Springs drive this ring piston against a brake disc, and air either releases it or adds to the springs, at 0.6 MPa; 120 are needed a year. From the brake body's mounting face, the floor is at 10 mm, the outer wall is 165 mm and the inner wall 92 mm across; fourteen springs of 12 mm stand on a 113 mm circle from 0°, seated at 7 mm and 19 mm long when fitted; two 8 mm pins on that circle, at 90° and 270°, reach 23 mm and stop the piston turning under 270 N m. A fixed plate with a 130 mm sealed bore begins at 20.5 mm, the disc's near face is at 30.3 mm, and the piston carries a bonded lining, 110 to 127 mm across and 1 mm thick, with 0.4 mm of gap when released; clamping then bends the disc 0.2 mm further, on to the fixed plate's own lining.

Air must act on both sides, so the piston is stepped. A 164.8 mm skirt slides in the outer wall, and a 129.8 mm neck passes into the fixed plate. The ring between them is the release area: π(82.5² − 65²) = 8,109 mm², or 4.9 kN at 0.6 MPa.

The neck ends at 28.9 mm, which leaves room for the lining and the 0.4 mm gap. The step is at 19 mm, 1.5 mm from the plate, more than the travel needs.

Spring pockets are 12.5 mm wide and leave 2.9 mm of metal behind the lining. Their mouths are coned so that the piston finds fourteen springs at once. At the back it rests on a narrow land, 1 mm proud. The pockets cut through that land, so assist air spreads behind the whole piston.

C45 is turned with both O-ring grooves, then drilled for the pins, milled for the springs and blackened. The spring pockets need flat floors: a 12.5 mm drill's point is 3.8 mm long and would break through the 2.9 mm behind the lining. The piston's own two seals run on the neighbours' walls, so its bore and skirt need no grinding. The plate's seal runs on the neck as turned, over only 0.6 mm of travel.

CAD program (FreeCAD, mm):

```python
"""Clamp piston."""

import FreeCAD as App
import Part
from FreeCAD import Vector
from math import cos, radians, sin

PLAY = 0.1
GUIDE_SLIP = 8.1
CYLINDER_FLOOR = 10
PISTON_IN, PISTON_MID, PISTON_OUT, PISTON_STEP = 46, 65, 82.5, 19
LINING = 1
PLATE_FACE = 32
DISC_THICK = 0.5
DISC_GAP = 0.2
STROKE = 0.4
DISC_AT = PLATE_FACE - LINING - DISC_GAP - DISC_THICK
PISTON_TOP = DISC_AT - STROKE - LINING
LAND_IN, LAND_OUT, PISTON_BACK = 53, 60, CYLINDER_FLOOR + 1  # the piston rests on a land that its spring pockets break, so that air gets behind it
GROOVE_DEPTH = 2.4
GROOVE_WIDTH = 4
PISTON_GROOVE = 13
SPRINGS = (56.5, 14, 0)
GUIDE_PINS = (56.5, 2, 90)
GUIDE_DEPTH = 14
SPRING_FITTED = 19
SPRING_SEAT, SPRING_POCKET, SPRING_LEAD_IN = CYLINDER_FLOOR - 3, 12.5, 1.5
PISTON = [(PISTON_IN + PLAY, PISTON_BACK, 0.8), (LAND_IN, PISTON_BACK), (LAND_IN, CYLINDER_FLOOR, 0.3), (LAND_OUT, CYLINDER_FLOOR, 0.3), (LAND_OUT, PISTON_BACK),
          (PISTON_OUT - PLAY, PISTON_BACK, 1), (PISTON_OUT - PLAY, PISTON_STEP, 0.5), (PISTON_MID - PLAY, PISTON_STEP),
          (PISTON_MID - PLAY, PISTON_TOP, 1), (PISTON_IN + PLAY, PISTON_TOP, 0.5)]
PISTON_GROOVES = [(PISTON_OUT, -1, PISTON_GROOVE), (PISTON_IN, 1, PISTON_GROOVE)]  # sealing radius, the way into the metal, front wall


def polar(r, angle):
    return r * cos(radians(angle)), r * sin(radians(angle))


def bolt_circle(r, count, start=0):
    return [polar(r, start + 360 * k / count) for k in range(count)]


def chamfered(profile):
    """A turned section's corners, with its chamfers worked in."""
    points = []
    for before, p, after in zip(profile[-1:] + profile[:-1], profile, profile[1:] + profile[:1]):
        here = Vector(p[0], 0, p[1])
        if len(p) > 2:
            points += [here + (Vector(q[0], 0, q[1]) - here).normalize() * p[2] for q in (before, after)]
        else:
            points.append(here)
    return points


def section(profile):
    points = chamfered(profile)
    return Part.Face(Part.makePolygon(points + points[:1]))


def ring(inner, outer, front, rear):
    """The section of a plain ring."""
    return section([(inner, front), (outer, front), (outer, rear), (inner, rear)])


def groove(r, way, front):
    """The section of an O-ring groove."""
    return ring(*sorted((r - way, r + way * GROOVE_DEPTH)), front, front + GROOVE_WIDTH)


def turned(face):
    return face.revolve(Vector(0, 0, 0), Vector(0, 0, 1), 360)


def holes(points, d, start, end):
    """Cutters for a pattern of plain holes along z."""
    return [Part.makeCylinder(d / 2, end - start, Vector(x, y, start)) for x, y in points]


part = turned(section(PISTON))
for seal in PISTON_GROOVES:
    part = part.cut(turned(groove(*seal)))
part = part.cut(holes(bolt_circle(*SPRINGS), SPRING_POCKET, CYLINDER_FLOOR, SPRING_SEAT + SPRING_FITTED))
part = part.cut([Part.makeCone(SPRING_POCKET / 2 + SPRING_LEAD_IN, SPRING_POCKET / 2, SPRING_LEAD_IN, Vector(x, y, CYLINDER_FLOOR))
                 for x, y in bolt_circle(*SPRINGS)])
part = part.cut(holes(bolt_circle(*GUIDE_PINS), GUIDE_SLIP, CYLINDER_FLOOR, CYLINDER_FLOOR + GUIDE_DEPTH))

result = part.removeSplitter()
Part.show(result)
```
